Motor controllers ride on the 60 mm round arms of a multicopter, one ahead of the arm and one behind. This piece holds one end of a controller and grips half of the arm's girth; a matching carrier closes on it from the far side. The datum is the arm's axis, level with the controller's middle. The controller weighs 0.7 kg, is 130 mm long and 64 mm high, and its flat back stands 38 mm from the axis, centred 4 mm above it. Two M4 threads in its back are 32 mm along the arm, 24 mm above and below its centre. The arm has a 9 mm hole in its side, 52 mm along, against turning. Expect vibration, and about 15 N in a hard landing. The craft take 240 a year.

The load is only some 15 N, so shape matters more than strength. The piece joins a half ring, two lugs and an offset pad, which would take several set-ups to mill. At 240 a year a mould would hardly pay. I print it in PA12, which is tough enough for vibration.

The half ring is 20 mm wide and 5 mm thick, centred 52 mm along the arm. Lugs 12 mm thick carry M5 screws 48 mm above and below the axis. Each half stops 1 mm short of the middle, so the screws grip the arm before the halves touch.

A peg 8.5 mm across reaches 3 mm into the arm's hole and stops the clamp from turning or sliding. The controller's screws lie nearer its middle than the ring does, so a 5 mm pad reaches inward to them, backed by a solid web over the ring.

CAD program (FreeCAD, mm):

```python
"""Front band."""

import FreeCAD as App
import Part
from FreeCAD import Vector

ARM_D = 60
CLAMP_GAP = 1
PEG_HOLE_D = 9
PEG_D, PEG_L = PEG_HOLE_D - 0.5, 4  # a peg in each controller band keeps it from turning
ESC_H = 64
ESC_Y = 38
ESC_Z = 4
ESC_SCREW_X, ESC_SCREW_Z = 32, 24
BAND_X, BAND_W, BAND_D, BAND_LUG_Z, BAND_LUG_T, PAD_T = 52, 20, 70, 48, 13, 5
X, Y = Vector(1, 0, 0), Vector(0, 1, 0)
CLEARANCE = {3: 3.4, 4: 4.5, 5: 5.5, 6: 6.6, 8: 9}


def block(x0, x1, y0, y1, z0, z1):
    return Part.makeBox(x1 - x0, y1 - y0, z1 - z0, Vector(x0, y0, z0))


def stud(point, way, d, length):
    return Part.makeCylinder(d / 2, length, Vector(*point), way)


def corners(x, y):
    return [(a * x, b * y) for a in (-1, 1) for b in (-1, 1)]


ESC_SCREWS = corners(ESC_SCREW_X, ESC_SCREW_Z)


def make_rear_band():
    """Half of an orange clamp, with the pad for one end of a controller; x is measured from the controller's middle."""
    x0, x1 = BAND_X - BAND_W / 2, BAND_X + BAND_W / 2
    lug_end = BAND_LUG_Z + BAND_W / 2
    lugs = block(x0, x1, 0, BAND_LUG_T, -lug_end, lug_end)
    lugs = lugs.makeFillet(6, [e for e in lugs.Edges if abs(e.Length - BAND_LUG_T) < 1e-6])

    band = stud((x0, 0, 0), X, BAND_D, BAND_W).multiFuse([
        lugs,
        block(ESC_SCREW_X - 10, x1, ESC_Y - PAD_T, ESC_Y, ESC_Z - ESC_H / 2, ESC_Z + ESC_H / 2),
        block(x0, x1, BAND_LUG_T, ESC_Y, ESC_Z - ESC_H / 2, ESC_Z + ESC_H / 2 - 8),
    ]).removeSplitter()
    band = band.cut(stud((0, 0, 0), X, ARM_D, x1 + 1))
    band = band.fuse(stud((BAND_X, ARM_D / 2 + 1, 0), -Y, PEG_D, PEG_L))
    band = band.cut(block(x0 - 1, x1 + 1, -BAND_D, CLAMP_GAP, -BAND_D, BAND_D))

    holes = [stud((BAND_X, 0, z), Y, CLEARANCE[5], BAND_LUG_T) for z in (-BAND_LUG_Z, BAND_LUG_Z)]
    holes += [stud((x, ESC_Y - PAD_T, ESC_Z + z), Y, CLEARANCE[4], PAD_T) for x, z in ESC_SCREWS if x > 0]
    return band.cut(holes).removeSplitter()


result = make_rear_band().mirror(Vector(0, 0, 0), Y)
Part.show(result)
```
